On each side of a fuse canister's mouth, a cheek carries the pivot of the closing lever and guides a 10 mm cross rod on the plug; 3,000 are needed a year, for vaults that flood. From the pivot, along the canister and upward, the rod's home is at (67, 0), it may overrun inward by 1 mm, and the lever's hooks catch it 13 mm before home; a 14 mm pivot spigot sits at (0, 0), a 10 mm stop pin at (−19.6, 17) and an 8 mm lock at (75, 14.5). The cheek is joined to a steel band from 19 to 44 mm, whose side it touches, and to a foot with an upright 25 mm below the pivot, from 27 to 30 mm, and a base 67 mm below, from 33 to 83 mm; the lever pulls the pivot forward with 1,112 N, 3.7 mm outside the cheek, and the plug's flange passes 0.8 mm inside.

Everything here lies in one plane, so a flat laser-cut plate of 3 mm 304 does it, welded to band and foot. Flat also suits the flange, which has only 0.8 mm to pass.

The fork's slot is 10.4 mm high and opens forward. Its parallel part begins 13.3 mm before home, so the rod is already guided when the hooks catch it at 13 mm. A flare over the last 7 mm doubles the opening to about 20 mm. The slot runs 2 mm deeper than home, so its end never stops the rod in the overrun.

The lower edge rests on the foot's upright, and a leg, 30 mm wide at the bottom, goes down to the base, which takes the lever's pull to the bolts. At the pivot's hole 38.1 mm of plate remains, and the pull acts 5.2 mm from its middle: 1,112 × 5.2 / 57 = 101 MPa of bending plus 10 MPa of pull, about half of yield. Pivot and stop pin have 0.1 mm of radial play for welding, and the lock's hole is 8.4 mm.

The part in build123d (millimetres):

```python
"""Fork cheek."""

from math import cos, radians
from build123d import *

rod_x = 538
rod_r = 5
thick = 3
foot_drop = 70
mouth_foot_x = 529
pivot_x, lift = 471, 70
cheek_top = 28
cheek_drop = 25
cheek_back = 30
cheek_front = 87
spigot_r = 7
stop_r = 5
weld_play = 0.1
reach = rod_x - pivot_x
back_edge, back_slope, sag = 16, 15, 2  # with the plug out, the lever sinks these degrees further, onto the stop pins
stop_at = Vector((back_edge + stop_r) / cos(radians((lift + sag) / 2)), 0).rotate(Axis.Z, 90 + back_slope + (lift - sag) / 2)
lock_at, lock_r = (75, 14.5), 4


def outline(points):
    """A sketch through (u, v), or (u, v, radius) where the corner is round."""
    with BuildSketch() as sketch:
        Polygon(*[p[:2] for p in points], align=None)
        for u, v, radius in (p for p in points if len(p) == 3):
            fillet(sketch.vertices().sort_by_distance((u, v, 0))[0], radius)
    return sketch.sketch


def cheek_blank():
    slot, flare = rod_r + 0.2, 5
    heel, toe, sole = mouth_foot_x - pivot_x - 22, mouth_foot_x - pivot_x + 8, thick - foot_drop
    with BuildSketch() as cheek:
        add(outline([(-cheek_back, cheek_top, 6), (-cheek_back, 0, 10), (0, -cheek_drop, 10), (heel, -cheek_drop, 2), (heel, sole),
                     (toe, sole), (cheek_front, -cheek_drop, 10), (cheek_front, -slot - flare, 2), (cheek_front - flare, -slot, 4),
                     (reach, -slot), (reach, slot), (cheek_front - flare, slot, 4), (cheek_front, slot + flare, 2), (cheek_front, cheek_top, 6)]))
        with Locations((reach, 0)):
            SlotCenterPoint((-1, 0), (0, 0), 2 * slot, mode=Mode.SUBTRACT)
        for place, radius in ((lock_at, lock_r + 0.2), (stop_at, stop_r + weld_play), ((0, 0), spigot_r + weld_play)):
            with Locations(place):
                Circle(radius, mode=Mode.SUBTRACT)
    return cheek.sketch


with BuildPart() as cheek:
    with BuildSketch():
        add(cheek_blank())
    extrude(amount=thick)

result = cheek.part
```
